Cover the back of a robot's torso. x is across and y to the rear from its centre plane; heights are above the bench.

- A front cover meets yours at y = 0. Its edge runs through (x, height) = (69, 398), (211, 432), (246, 572), (204, 547), (135, 693), (100, 701) and the mirror image, with its outward corners rounded to 12 mm.
- Four M5 spacers end at y = 149: x = ±39 at 446, x = ±55 at 660.
- Switchgear and its bracket reach y = 144. They and the controllers need air.
- A 22 mm stop button sits at x = 0, height 660.
- The column below is 156 mm wide, reaches y = 71.5 and ends at 412. The neck on top fills x = ±57 to y = 22. A hood from the front reaches over the top to y = 80, across x = ±100 and 1 mm above the edge line; it stays on.
- Round shoulder collars, 144 mm across at the foot inside and narrowing to 136 mm, pass out at each side on axes through x = ±225, height 640, rising 30° outward.

People brush against it. It comes off for service, straight to the rear. 150 a year.

A large, thin, smooth cover at 150 a year suits vacuum forming: one mould half, no injection tool. I use ABS, trimmed on the router and painted. The wall is drawn 3 mm thick, but the sheet stretches from about 0.11 m² to 0.27 m²: 3 mm sheet would end at 3 × 0.11 / 0.27 = 1.2 mm on average, too thin here. Order 6 mm sheet, which leaves about 2.4 mm, and blow it up before it meets the mould, so that it thins evenly. The mould shapes the inside, so the fit on the spacers doesn't hang on the thickness.

The shape draws straight off the mould, with 3° of draft and 12 mm rounded edges, which also suit people brushing past. The inside of the back rests on the spacers at y = 149, so the outside is at about 152. The switchgear and its bracket have 5 mm to spare in the middle and about 3 mm where the back falls away.

The back is flat for about 65 mm each side of the middle, then falls away at 8°. Screws, button and vents all lie in the flat strip, where they are cut square. The M5 holes are 6 mm, to take up forming tolerance. Two rows of nine slots, 4 × 40 mm, open about 28 cm².

The shoulder openings are 146 mm, about 2 mm clear all round where the collars, there some 142 mm across, pass the wall. Column and neck get open notches, so the shell pulls off without touching either. Its top slides out 1 mm under the hood. It stops 0.5 mm short of the centre plane.

The model, in CadQuery:

```python
"""Rear shell. Its back looks toward -y here: turn it half round the z axis to get the brief's y. z is the height above the bench."""

import math
import cadquery as cq

CLEARANCE = {2: 2.4, 3: 3.4, 4: 4.5, 5: 5.5, 6: 6.6, 8: 9, 12: 13.5}
SEAM_X, SEAM_Z, SHOULDER_TILT = 225, 640, 30
BASE_L = 78
COLLAR_R = (68, 72)
COLUMN = 140
FRAME_W = 142  # between the frame plates
COVER_W = 156
COVER_T = 1.5
FRAME_T = 8
FRAME_STUDS, WAIST_STUDS = [(-55, 660), (55, 660)], [(-39, 446), (39, 446)]
REAR_STUD = 70  # the rear bay is the deep one, and holds the switchgear
STOP_Z = 660
FRAME_Y = FRAME_W / 2 + FRAME_T
SHELL_T, SHELL_ROUND, SHELL_DRAFT, SHELL_CROWN, SHELL_GAP = 3, 12, 3, 8, 1
REAR_Y = FRAME_Y + REAR_STUD + SHELL_T  # depth
SHELL_OUTLINE = [(69, 398), (208, 434), (204, 546), (135, 693), (100, 701)]  # one side, where the shells meet
GUSSET_OUTLINE, GUSSET_Y = [(140, 465), (211, 432), (246, 572), (140, 511)], 45
NECK_OPENING, NOTCH_CORNER = (132, 52), 5
VENTS = (9, 10, 4, 40, (485, 605))  # count, pitch, width, length, heights
SPACE = 2000  # side of the blocks that trim the bodies


def rounded_body(points, depth, inset, crown=0):
    """A drafted body from y = 0 toward -y with all edges rounded; crown slopes its front away from the middle strip."""
    core = (
        cq.Workplane("XZ")
        .polyline(points)
        .close()
        .offset2D(-SHELL_ROUND, "intersection")
        .extrude(depth - SHELL_ROUND, taper=SHELL_DRAFT)
    )
    for s in (1, -1) if crown else ():
        slope = math.radians(s * crown)
        front = cq.Plane(
            origin=(s * (SHELL_OUTLINE[0][0] - 5), SHELL_ROUND - depth, 0),
            xDir=(0, 0, 1),
            normal=(math.sin(slope), -math.cos(slope), 0),
        )
        core = core.cut(cq.Workplane(front).rect(SPACE, SPACE).extrude(SPACE / 2))

    # the outer skin of the hollow offset, filled
    hollow = core.solids().val().shell([], SHELL_ROUND - inset)
    skin = max(hollow.Shells(), key=lambda s: s.BoundingBox().DiagonalLength)
    body = cq.Workplane(obj=cq.Solid.makeSolid(skin))
    return body.intersect(cq.Workplane("XZ").rect(SPACE, SPACE).extrude(SPACE / 2))


def torso_body(inset):
    """One half of the torso: the shield, and a gusset under each shoulder."""
    points = SHELL_OUTLINE + [(-x, z) for x, z in reversed(SHELL_OUTLINE)]
    gusset = rounded_body(GUSSET_OUTLINE, GUSSET_Y, inset)
    return rounded_body(points, REAR_Y, inset, SHELL_CROWN).union(gusset).union(gusset.mirror("YZ"))


def shell_notches():
    """Width, depth, and the heights between which each notch is cut: column, neck."""
    return [
        (COVER_W + 3, COLUMN / 2 + COVER_T + 1.5, SHELL_OUTLINE[0][1] - 6, SHELL_OUTLINE[0][1] + 16),
        (NECK_OPENING[0], NECK_OPENING[1] / 2, SHELL_OUTLINE[-1][1] - 10, SHELL_OUTLINE[-1][1] + 6),
    ]


def shell_holes():
    """x, z and diameter of the holes in the flat middle strip."""
    return [(x, z, CLEARANCE[5] + 0.5) for x, z in WAIST_STUDS + FRAME_STUDS] + [(0, STOP_Z, 22.5)]


def vent_places():
    count, pitch, _, _, rows = VENTS
    return [((k - (count - 1) / 2) * pitch, z) for z in rows for k in range(count)]


SHOULDER_OPENING_R = COLLAR_R[1] + 1

shell = torso_body(0).cut(torso_body(SHELL_T))
shell = shell.intersect(
    cq.Workplane("XZ").workplane(offset=SHELL_GAP / 2).rect(SPACE, SPACE).extrude(SPACE / 2)
)

# shoulder openings, where an arm meets its base; side is 1 on the left arm (+x) and -1 on the right
tilt = math.radians(SHOULDER_TILT)
for side in (1, -1):
    seam = cq.Plane(
        origin=(side * SEAM_X, 0, SEAM_Z),
        xDir=(0, 1, 0),
        normal=(side * math.cos(tilt), 0, math.sin(tilt)),
    )
    shell = shell.cut(cq.Workplane(seam).circle(SHOULDER_OPENING_R).extrude(-BASE_L))

for width, depth, low, high in shell_notches():
    notch = (
        cq.Workplane("XY", origin=(0, 0, low))
        .rect(width, 2 * depth)
        .extrude(high - low)
        .edges("|Z")
        .fillet(NOTCH_CORNER)
    )
    shell = shell.cut(notch)

back = cq.Workplane("XZ", origin=(0, -REAR_Y, 0))
for x, z, d in shell_holes():
    shell = shell.cut(back.center(x, z).circle(d / 2).extrude(-SHELL_T - 1, combine=False))
vents = (
    cq.Workplane("XZ", origin=(0, -REAR_Y, 0))
    .pushPoints(vent_places())
    .slot2D(VENTS[3], VENTS[2], 90)
    .extrude(-SHELL_T - 1)
)
shell = shell.cut(vents)

result = shell
```
